A toy car of up to 1.65 kg laden runs into things on the floor at 0.35 m/s, and this part takes the knock from those up to 60 mm high and frames two trim lamps, each 12.6 × 2.4 mm, centred 23.2 mm either side of the middle and 23.2 mm above the floor. Measured ahead of the front axle, the chassis ends at 36 mm, and the nose above it has its lower edge 30.2 mm high, reaches 46 mm there and leans forward 0.29 mm per mm of height; under the chassis are two pockets 8.2 mm wide, open to the front and below, with roofs 24 mm high, rear walls at 27.4 mm and holes for 2 mm screws at 31.5 mm, 34 mm either side of the middle. The tyres' inner faces are 69 mm from the middle, 14 mm must stay free above the floor, and 20,000 are made yearly.

The knock is ½ × 1.65 × 0.35² = 0.1 J, so a thin shell that flexes will do. I mould it in ABS, drawn off forward, with the back open to the core.

An arch runs across the nose's lower edge and drops at both corners to 17.5 mm above the floor, which keeps the clearance. Its front stands 55 mm ahead of the axle, and the leaning nose reaches that far only above 60 mm, so lower things meet the bumper first. Against a flat wall the nose's upper edge still touches first. The front wall is 1.9 mm and the edges 1.5 mm. At 65 mm from the middle it stays 4 mm off the tyres. A lower bar 2.8 mm thick closes the arch, tied up by two short struts, and the lamps lie in recesses 0.8 mm deep in it. The ears hang on this bar, so its ends run 0.3 to 0.9 mm into the arch's edges. Were it 1 mm shorter at each end, the drafts would leave only about a third of each end face joined to the arch, with a slit up to 0.4 mm wide above, where knocks would start a crack and the mould would need a knife edge.

Two ears, 8 mm wide and 3 mm thick, reach back into the pockets and take one screw each from below. They end 0.1 mm short of the pockets' rear walls, so in a frontal knock they bear on the chassis and spare the screws. The arch's upper edge stands only 0.2 mm off the nose, and to stop the car within that would take 0.1 / 0.0002 = 500 N on average, so a full knock also presses the arch onto the nose, which takes much of it. The screw holes run across the draw and need a slide.

The model, in CadQuery:

```python
"""Bumper. The origin lies on the floor in the middle of the car, z up and the front toward -y; the front axle is at y = -94."""

import math
import cadquery as cq

SMALL = 2.0
SIDES = (1, -1)
ALONG_X = "YZ"  # sketches in (y, z), drawn out along x
ALONG_Y = "XZ"  # sketches in (x, z), drawn out toward the front


def tan(degrees):
    return math.tan(math.radians(degrees))


def both(half):
    """Corners of the half at +x, completed by their mirror image."""
    return half + [(-x, y) for x, y in reversed(half)]


LEAN, EYE_LINE = 0.29, 62  # the face leans out by so much a millimetre; its plan is given at this height
NOSE_PLAN = [(60.9, -90), (60.0, -144.3, 25), (0, -150.4, 280), (-60.0, -144.3, 25), (-60.9, -90)]
NOSE_FOOT = 30.2
BUMPER_SCREWS, BUMPER_EAR, EAR_W = [(side * 34, -125.5) for side in SIDES], (21, 24), 8  # two ears under the chassis
LAMP_X, LAMP_Z, BAR_FRONT, BAR_BACK = 23.2, 23.2, -138, -135.2


def rect(x0, x1, y0, y1):
    return [(x0, y0), (x1, y0), (x1, y1), (x0, y1)]


def outline(corners, inset=0.0):
    """The corners (x, y) of a closed outline, moved inward by inset."""
    spots = [cq.Vector(c[0], c[1], 0) for c in corners]
    hand = math.copysign(1, sum(a.cross(b).z for a, b in zip(spots, spots[1:] + spots[:1])))
    moved = []
    for k, spot in enumerate(spots):
        come = (spot - spots[k - 1]).normalized()
        go = (spots[(k + 1) % len(spots)] - spot).normalized()
        left = cq.Vector(-come.y - go.y, come.x + go.x, 0).normalized()
        spot = spot + left * (hand * inset / left.dot(cq.Vector(-go.y, go.x, 0)))
        moved.append((spot.x, spot.y))
    return moved


def bend(before, corner, after, radius):
    """Start, middle and end of the arc that rounds a corner."""
    before, spot, after = (cq.Vector(x, y, 0) for x, y in (before, corner, after))
    come, go = (spot - before).normalized(), (after - spot).normalized()
    turn = math.acos(come.dot(go))
    reach = radius * math.tan(turn / 2)
    middle = spot + (go - come).normalized() * (radius / math.cos(turn / 2) - radius)
    return [(p.x, p.y) for p in (spot - come * reach, middle, spot + go * reach)]


def stack(corners, levels, at="XY"):
    """A ruled solid through one outline at several levels (z, inset)."""
    wires = [
        cq.Workplane(at).workplane(offset=z).polyline(outline(corners, inset)).close().val()
        for z, inset in levels
    ]
    return cq.Workplane(obj=cq.Solid.makeLoft(wires, True))


def prism(corners, z0, z1, draft, inset=0.0):
    """The outline at z0, drawn out toward the front to z1 and narrowing on the way by the draft."""
    return stack(corners, [(z0, inset), (z1, inset + abs(z1 - z0) * tan(draft))], ALONG_Y)


def upright(corners, height=60):
    """A plan (x, y), drawn up from the floor."""
    return cq.Workplane("XY").polyline(corners).close().extrude(height)


def across(profile, half=80):
    """A side view (y, z), drawn out right across the car."""
    return cq.Workplane(ALONG_X).polyline(profile).close().extrude(half, both=True)


def nose_walls(inset):
    corners = outline(NOSE_PLAN, inset)
    base = cq.Workplane("XY", origin=(0, LEAN * (EYE_LINE - 28), 28)).moveTo(*corners[0])
    for k in (1, 2, 3):
        start, middle, end = bend(*corners[k - 1 : k + 2], NOSE_PLAN[k][2] - inset)
        base = base.lineTo(*start).threePointArc(middle, end)
    face = cq.Face.makeFromWires(base.lineTo(*corners[-1]).close().val())
    return cq.Workplane(obj=cq.Solid.extrudeLinear(face, cq.Vector(0, -LEAN * 60, 60)))


BUMPER_ARCH = both([(36, 35), (50, 24), (64.9, 30), (64.9, 19), (60, 17.5), (48.2, 17.5), (34.6, 29)])
BUMPER_FRONT = [(36, -149), (50, -145), (64.4, -128.5), (65.5, -119)]


def behind_bumper():
    return upright(both([(45, BAR_BACK), (60.6, -121.5), (60.8, -119), (90, -119), (90, -90)]))


def nose_room():
    return nose_walls(-0.2).intersect(
        across([(-175, NOSE_FOOT + 0.7), (-100, NOSE_FOOT - 0.15), (-100, 50), (-175, 50)])
    )


def plan(inset):
    """Seen from above, with a chamfer along the top of its bar."""
    return stack(both([*BUMPER_FRONT, (65.5, -100)]), [(0, inset), (32.8, inset), (36, inset + 3.2)])


skirt = upright(both([(46, BAR_BACK - 2.2), (62.3, -123), (62.5, -118.5)]))
bumper = prism(BUMPER_ARCH, 118, 152, 0.6).intersect(plan(0))

# lower bar; despite the drafts, its ends run into the arch's edges
bumper = bumper.union(prism(both([(38.5, 26.6), (46, 20.8)]), -BAR_BACK, -BAR_FRONT, 4))

# struts
strut_side = across([(BAR_BACK, 23), (BAR_FRONT - 0.5, 23), (-147, 31), (BAR_BACK, 31)])
for x in (-1.7, 1.7):
    bumper = bumper.union(prism(rect(x - 0.8, x + 0.8, 24, 30.6), 130, 150, 0.6, -0.15).intersect(strut_side))

cheek = prism(
    [(42, NOSE_FOOT - 0.2), (48, 21), (63, 21), (63, NOSE_FOOT - 0.2)], 118.5, 140, 0.6
).intersect(skirt)
bumper = bumper.union(cheek).union(cheek.mirror("YZ"))

bumper = (
    bumper.cut(behind_bumper())
    .cut(nose_room())
    .cut(prism(BUMPER_ARCH, 118, 152, 0.6, 1.5).intersect(plan(1.9)))
)

for x, y in BUMPER_SCREWS:
    bumper = bumper.union(prism(rect(x - EAR_W / 2, x + EAR_W / 2, *BUMPER_EAR), -BAR_BACK + 0.3, -y - 4, 0.55))

hole_d, hole_depth = SMALL + 0.2, BUMPER_EAR[1] + 0.5 - 8
for x, y in BUMPER_SCREWS:
    hole = cq.Solid.makeCone(
        hole_d / 2 + hole_depth * tan(0.6), hole_d / 2, hole_depth, cq.Vector(x, y, 8), cq.Vector(0, 0, 1)
    )
    bumper = bumper.cut(cq.Workplane(obj=hole))

lamps = (
    cq.Workplane(ALONG_Y)
    .workplane(offset=-BAR_FRONT + 1)
    .pushPoints([(side * LAMP_X, LAMP_Z) for side in SIDES])
    .rect(2 * 6.35, 2 * 1.25)
    .extrude(-1.8)
    .edges("|Y")
    .fillet(1)
)
bumper = bumper.cut(lamps)

result = bumper
```
